This is the upper connection of a prosthetic knee for users of up to 200 kg. The datum is the pyramid's axis at the seat on the plastic thigh block.

- Above: any standard four-screw receiver. Square top 16.6 mm across, faces narrowing downward at 14°, on a dome of 25 mm spherical radius, 38 mm across.
- Load: 1,962 N vertical, 61 mm ahead of the axis or 59 mm behind it.
- Below: a flat plastic roof, 5.4 mm thick and 37 mm wide, with a 14.25 mm hole centred 8.5 mm ahead. An M10 bolt comes up through it with 17.5 kN, its tip 4 mm above the seat.
- From 21.5 mm ahead the seat is only 26.8 mm wide, between walls up to 4 mm high. A stiff rib crosses under it from 22.5 to 25.9 mm ahead.
- At full bend, two walls of the frame meet the part's rear face, 24 mm behind the axis. The flat of a rod, 4 mm wide, stands there too: 23.8 mm behind at the seat, leaning away by 9°.
- Salt water; 1,500 a year.

The standard fixes the neck at about 13.1 mm square, with rounded corners, and the load bends it with 1,962 × 61 = 120 N·m, or 340 MPa. 316 is too soft for that, and hardened 420 pits in salt water, so I take annealed Ti-6Al-4V bar, which does not.

Heel strike bends the neck the other way with 116 N·m, so every step works it at about ±335 MPa. Smooth 420 at 35 HRC endures some 500 MPa, but a cast skin and the 2.6 mm fillets would bring that down to about 500 × 0.75 / 1.35 = 280 MPa, and pits would lower it further: the neck could crack in time under the heaviest user. The titanium bar also endures some 500 MPa, and salt water hardly lowers that. Its neck is milled and polished, so only the fillets count, and it endures about 500 / 1.35 = 370 MPa, a tenth more than it needs. It is then shot-peened for some reserve, and must pass a fatigue test in salt water, at this load in both directions, before anyone walks on it.

A 5 mm plate spreads the load over the roof. Its front narrows to a tongue 26.6 mm wide that reaches the stiff rib. The plate then tips about a line 24 mm ahead, and toe load asks 1,962 × 37 / 15.7 = 4.6 kN of the bolt, well inside its 17.5 kN. The plate's shoulders stand 20.8 mm ahead, so that the 0.8 mm fillets beside the tongue clear the corners of the seat's walls by 0.1 mm. With the shoulders at 21.3 mm, the fillets would foul those corners by 0.1 mm.

A 14 mm spigot locates the part in the roof's hole and lengthens the thread. It is 4.8 mm long, short of the 5.4 mm roof, so the bolt always clamps plastic and never the spigot. A shallow hollow in the rear edge clears the rod.

The part is milled whole from the bar. That costs more than investment casting, but cast titanium endures less. The tapping hole is finished with a flat-ended cutter, 8.5 mm above the seat: an ordinary drill's point would come within 0.4 mm of the dome's surface. The bolt goes in with liquid thread lock, which also helps to keep it from seizing in the titanium.

The dome's top edge lies at 12.5 mm radius, so that its 25 mm arc is struck from the axis and makes a true sphere. With the edge at 11.7 mm, the arc's centre would be 0.7 mm off the axis and the edge 0.4 mm low, and a receiver would ride on the rim.

The model, in CadQuery:

```python
"""Pyramid. The part is built about its own axis, with the seat at z = 0.
The constants in x count from the knee axle, 9 behind that axis; those in z from 166 below the seat."""

import math
import cadquery as cq

THIGH_TOP = 166
THIGH_ROOF = 5.4
PYRAMID_X, DATUM_Z, TOP_Z = 9, 172, 188
PYRAMID_TOP, PYRAMID_LEAN, NECK_Z, NECK_R, PYRAMID_CORNER = 16.6, 14, 181, 2.6, 2.2  # the standard four-sided prosthetic pyramid
DOME_R, DOME_TOP_R, DOME_TOP_Z, DOME_SPHERE = 19, 12.5, 177.4, 25  # both edges lie on a sphere centred on the axis
PLATE_X, PLATE_Y, PLATE_T, TONGUE_X, TONGUE_Y = (-15, 29.8), 18.4, 5, 38.5, 13.3  # the fillets beside the tongue clear the corners of the seat's walls
ROD_RELIEF, ROD_RELIEF_R, ROD_RELIEF_LEAN = 1, 12, 13  # a shallow hollow under the plate's rear edge clears the rod's flat at full flexion, and runs out below the top
TOP_BOLT, TOP_BOLT_X = (10, 16), 17.5  # tightened to 35 N m; so far ahead of the axle that a key reaches it in the bent knee
SPIGOT_D, SPIGOT_EDGE, SPIGOT_H = 14, 0.5, THIGH_ROOF - 0.6  # a pilot; it ends short of the roof's underside, so that the bolt always clamps the roof
SPIGOT_X = TOP_BOLT_X - PYRAMID_X
TOP_THREAD, TOP_DRILLED = 11, 13.3  # depths from the spigot's face; a flat-ended cutter finishes the hole, as a drill's point would almost reach the dome's surface


def tan(degrees):
    return math.tan(math.radians(degrees))


def rounded_square(side, z):
    return cq.Sketch().rect(side, side).vertices().fillet(PYRAMID_CORNER).moved(cq.Location((0, 0, z)))


def untapped_pyramid():
    """About its own axis, the seat at z = 0. It is milled from Ti-6Al-4V bar; its neck is polished and shot-peened."""
    x0, x1, tongue = PLATE_X[0] - PYRAMID_X, PLATE_X[1] - PYRAMID_X, TONGUE_X - PYRAMID_X
    datum, dome_top, neck, top = (z - THIGH_TOP for z in (DATUM_Z, DOME_TOP_Z, NECK_Z, TOP_Z))
    foot, waist = datum - PLATE_T, PYRAMID_TOP - 2 * (top - neck) * tan(PYRAMID_LEAN)
    half = [(x0, PLATE_Y - 2.5), (x0 + 2.5, PLATE_Y), (x1, PLATE_Y), (x1, TONGUE_Y), (tongue, TONGUE_Y)]

    head = (
        cq.Workplane("XY")
        .placeSketch(
            rounded_square(waist, dome_top - 1),
            rounded_square(waist, neck),
            rounded_square(PYRAMID_TOP, top),
        )
        .loft(ruled=True)
        .faces(">Z")
        .edges()
        .fillet(0.8)
    )

    dome = (
        cq.Workplane("XZ")
        .moveTo(DOME_TOP_R, dome_top)
        .lineTo(0, dome_top)
        .lineTo(0, 1)
        .lineTo(DOME_R + foot, 1)
        .lineTo(DOME_R + foot, PLATE_T)
        .radiusArc((DOME_R, datum), 1.5 * foot)
        .radiusArc((DOME_TOP_R, dome_top), -DOME_SPHERE)
        .close()
        .revolve(360, (0, 0, 0), (0, 1, 0))
        .intersect(cq.Workplane("XY").box(50, 2 * PLATE_Y, 50))
    )

    plate = (
        cq.Workplane("XY")
        .polyline(half + [(x, -y) for x, y in reversed(half)])
        .close()
        .extrude(PLATE_T)
    )
    for x, y, r in ((x1, PLATE_Y, 1), (x1, TONGUE_Y, 0.8), (tongue, TONGUE_Y, 2)):
        for side in (1, -1):
            corner = cq.selectors.NearestToPointSelector((x, side * y, PLATE_T / 2))
            plate = plate.edges("|Z").edges(corner).fillet(r)
    plate = plate.faces(">Z").edges().chamfer(0.5)

    rod = (
        cq.Workplane("XY")
        .center(ROD_RELIEF_R, 0)
        .circle(ROD_RELIEF_R)
        .extrude(2 * PLATE_T, both=True)
        .rotate((0, 0, 0), (0, 0, 1), 180)
        .rotate((0, 0, 0), (0, 1, 0), -ROD_RELIEF_LEAN)
        .translate((x0 + ROD_RELIEF, 0, 0))
    )

    pyramid = plate.cut(rod).union(dome).union(head)
    for z in (neck, dome_top):
        pyramid = (
            pyramid.edges()
            .filter(lambda e: e.Length() < waist and abs(e.startPoint().z - z) + abs(e.endPoint().z - z) < 0.01)
            .fillet(NECK_R)
        )

    spigot = (
        cq.Workplane("XY", origin=(SPIGOT_X, 0, -SPIGOT_H))
        .circle(SPIGOT_D / 2)
        .extrude(SPIGOT_H + 1)
        .faces("<Z")
        .edges()
        .chamfer(SPIGOT_EDGE)
    )
    return pyramid.union(spigot)


d, tap_drill = TOP_BOLT[0], TOP_BOLT[0] - 1.5
bolt_hole = (
    cq.Workplane("XY", origin=(SPIGOT_X, 0, -SPIGOT_H))
    .circle(d / 2)
    .extrude(TOP_THREAD)
    .union(
        cq.Workplane("XY", origin=(SPIGOT_X, 0, -SPIGOT_H))
        .circle(tap_drill / 2)
        .extrude(TOP_DRILLED)
    )
)

result = untapped_pyramid().cut(bolt_hole)
```
